- Drives the first stage of a planetary reducer from a brushed motor. The user fits it to the motor with hand tools.
- All heights from the motor face.
- Motor: boss up to 4.7 mm high; 5 mm shaft, 4.5 mm over its flat, ending anywhere from 14 to 24 mm; 0.3 mm end float.
- Planets: three at 11 mm radius, from 10.35 to 15.75 mm; 14 teeth, module 0.7, 20°, shift +0.25. The ring has 46 teeth and the stage gives 3.706:1.
- A washer with a 14 mm bore surrounds it at 9.9 to 10.2 mm.
- A turning carrier lies above 15.9 mm and can sink 0.3 mm. Allow 0.4 mm of setting error.
- 0.45 N m rated, 0.9 N m at most; 6,000 rpm, both ways, greased.
- 4,000 a year.

Three allowances meet at the upper end: 0.3 mm of carrier sink, 0.4 of setting and 0.3 of end float. The pinion therefore stops 1.1 mm below the carrier, at 14.8 mm. It is 9.5 mm long and starts at 5.3 mm. Set with the motor shaft pushed in, it stays clear of the boss.

The ratio asks for 17 teeth. They are hobbed along the whole length, so no separate hub is needed. Their 13.3 mm tips pass through the washer, and 4.45 mm of them mesh with the planets.

The bore is ground to 5.03 mm, which slides on by hand with retaining compound. An M3 set screw on the shaft's flat locks it. The thread sits 3 mm from the motor end, below the planets. An M3 × 3 screw tightened on the flat ends 5.0 mm from the axis, just under the tooth roots at 5.075 mm.

The steel is 16MnCr5, case-hardened with only the thread kept soft.

The part in FreeCAD (millimetres):

```python
"""Motor pinion. Origin in the motor end; the set screw's thread points to +x."""

import math
import FreeCAD as App
import Part
from FreeCAD import Vector

LEAD_IN = 0.3  # chamfers at the ends of the teeth and of the bore
MOTOR_SHAFT_D = 5
MODULE, PRESSURE_ANGLE = 0.7, 20
SUN_TEETH = 17
THINNING = 0.05  # off every tooth; the output has 0.9 degrees of backlash
ROOT_FILLET = 0.25
PINION_W = 9.5  # toothed all along; the set screw's end must face the motor, or its hole cuts into the mesh
PINION_BORE = MOTOR_SHAFT_D + 0.03  # ground; slides on with retaining compound
SET_SCREW_D = 3
SET_SCREW_AT = 3  # from the pinion's motor end, below the planets
SUN_TIP_D = MODULE * (SUN_TEETH + 2)


def polar(radius, angle):
    return Vector(radius * math.cos(math.radians(angle)), radius * math.sin(math.radians(angle)), 0)


def spline(points):
    curve = Part.BSplineCurve()
    curve.interpolate(points)
    return curve.toShape()


def involute_outline(teeth, inner_r, outer_r, shift, thinning, fillet_r):
    """Spur teeth with filleted roots inside the base circle and the first tooth on +x."""
    alpha = math.radians(PRESSURE_ANGLE)
    base_r = MODULE * teeth / 2 * math.cos(alpha)
    half_at_base = (math.pi / 2 + 2 * shift * math.tan(alpha) - thinning / MODULE) / teeth + math.tan(alpha) - alpha
    last = math.sqrt((outer_r / base_r) ** 2 - 1)
    rolls = [last * math.sqrt((k / 5) ** 1.5) for k in range(6)]
    flank = [(base_r * math.hypot(1, t), math.degrees(half_at_base - t + math.atan(t))) for t in rolls]
    foot, head, pitch = flank[0][1], flank[-1][1], 360 / teeth

    # the fillets touch the radial lines at fillet_top and the root circle at the angle root_end
    centre_r = inner_r + fillet_r
    fillet_top = math.sqrt(centre_r**2 - fillet_r**2)
    root_end = foot + math.degrees(math.asin(fillet_r / centre_r))

    def fillet_points(at, side):
        start = polar(fillet_top, at + side * foot)
        end = polar(inner_r, at + side * root_end)
        centre = polar(centre_r, at + side * root_end)
        chord_middle = (start + end) * 0.5
        towards = chord_middle - centre
        return start, centre + towards * (fillet_r / towards.Length), end

    edges = []
    for k in range(teeth):  # from the tip of each tooth through the root to the next tooth
        at, after = k * pitch, (k + 1) * pitch
        top_1, middle_1, end_1 = fillet_points(at, 1)
        top_2, middle_2, end_2 = fillet_points(after, -1)
        edges += [
            Part.Arc(polar(outer_r, at - head), polar(outer_r, at), polar(outer_r, at + head)).toShape(),
            spline([polar(r, at + half) for r, half in reversed(flank)]),
            Part.LineSegment(polar(base_r, at + foot), top_1).toShape(),
            Part.Arc(top_1, middle_1, end_1).toShape(),
            Part.Arc(end_1, polar(inner_r, at + pitch / 2), end_2).toShape(),
            Part.Arc(end_2, middle_2, top_2).toShape(),
            Part.LineSegment(top_2, polar(base_r, after - foot)).toShape(),
            spline([polar(r, after - half) for r, half in flank]),
        ]
    return Part.Face(Part.Wire(edges))


def gear_outline(teeth, shift=0):
    return involute_outline(teeth, MODULE * (teeth / 2 + shift - 1.25), MODULE * (teeth / 2 + shift + 1), shift, THINNING, ROOT_FILLET)


def sun(width, bore):
    """Teeth on a bored blank whose ends are chamfered, so that they slide into mesh."""
    bore_r, tip_r = bore / 2, SUN_TIP_D / 2
    # the blank's chamfers run on past both ends of the teeth; its seam lies in a gap on -x
    profile = [
        (bore_r, LEAD_IN),
        (bore_r + 2 * LEAD_IN, -LEAD_IN),
        (tip_r - 2 * LEAD_IN, -LEAD_IN),
        (tip_r + LEAD_IN, 2 * LEAD_IN),
        (tip_r + LEAD_IN, width - 2 * LEAD_IN),
        (tip_r - 2 * LEAD_IN, width + LEAD_IN),
        (bore_r + 2 * LEAD_IN, width + LEAD_IN),
        (bore_r, width - LEAD_IN),
    ]
    points = [Vector(-r, 0, z) for r, z in profile]
    blank = Part.Face(Part.makePolygon(points + points[:1])).revolve(Vector(0, 0, 0), Vector(0, 0, 1), 360)
    return gear_outline(SUN_TEETH).extrude(Vector(0, 0, width)).common(blank)


gear = sun(PINION_W, PINION_BORE)
set_screw_hole = Part.makeCylinder(SET_SCREW_D / 2, SUN_TIP_D, Vector(0, 0, SET_SCREW_AT), Vector(1, 0, 0))

result = gear.cut(set_screw_hole)
Part.show(result)
```
